An outdoor control box with live mains inside needs a top that never leaks. A cable tray stands on it, and rainwater passes through that tray.

Datum: the middle of the box, seen from above; x right, y back.
- Walls: 416 x 200 mm outside, 1.21 mm sheet at back and sides and 1.9 at the front. The two rear corners are bent to an outside radius of 2.4; the front ones are square.
- The door's hinge rod, 4 mm thick, passes down through the roof at (-184, -94), into a drained space ahead of the inner seal.
- A steel strut is welded underneath, from x -202 to 46 and y -98 to -45. The hinge rod passes through a notch in it, 4.2 mm wide and open to the front. The strut pulls on the roof when someone forces the door.
- The tray covers the whole top and is welded on.
- 200 a year, painted with the box.

A roof with folded edges would have corners to seal. I use a flat sheet that lies on top of the walls, so one continuous seam runs round the outside, where the welder can reach and inspect it.

The outline is the box's own, 416 x 200 mm, with the rear corners rounded to 2.4 mm to follow the bent walls. The sheet is DC01, which welds and paints well. It is 1.9 mm thick, heavier than the back and sides, because the strut under it pulls at a flat area with no fold to stiffen it.

The only opening is 5 mm, half a millimetre clear of the hinge rod all round. Water that follows the rod ends up ahead of the inner seal and drains away. Laser cutting does the whole part, with no bend.

The model, in FreeCAD:

```python
"""Box roof. Lies on walls and front, and is welded tight all round. Rain leaves the tray by its corners and runs off outside"""

import FreeCAD as App
import Part
from FreeCAD import Vector

SHEET = 1.21
ROOF_T = 1.9
BOX_W = 416
BOX_D = 200
DOOR_W = 382
PIVOT_IN = 7
PIVOT_DEPTH = 6
PIVOT_WAY = 5
PIVOT_X = PIVOT_IN - DOOR_W / 2
TRAY_HOLE = (PIVOT_X, PIVOT_DEPTH - BOX_D / 2)

roof = Part.makeBox(BOX_W, BOX_D, ROOF_T, Vector(-BOX_W / 2, -BOX_D / 2, -ROOF_T))
back_corners = [
    e for e in roof.Edges
    if abs(e.CenterOfMass.z + ROOF_T / 2) < 0.01 and e.CenterOfMass.y > 0
]
roof = roof.makeFillet(2 * SHEET, back_corners)

# the hinge rod passes ahead of the inner seal
roof = roof.cut(Part.makeCylinder(PIVOT_WAY / 2, ROOF_T + 2, Vector(*TRAY_HOLE, -ROOF_T - 1)))

result = roof
Part.show(result)
```
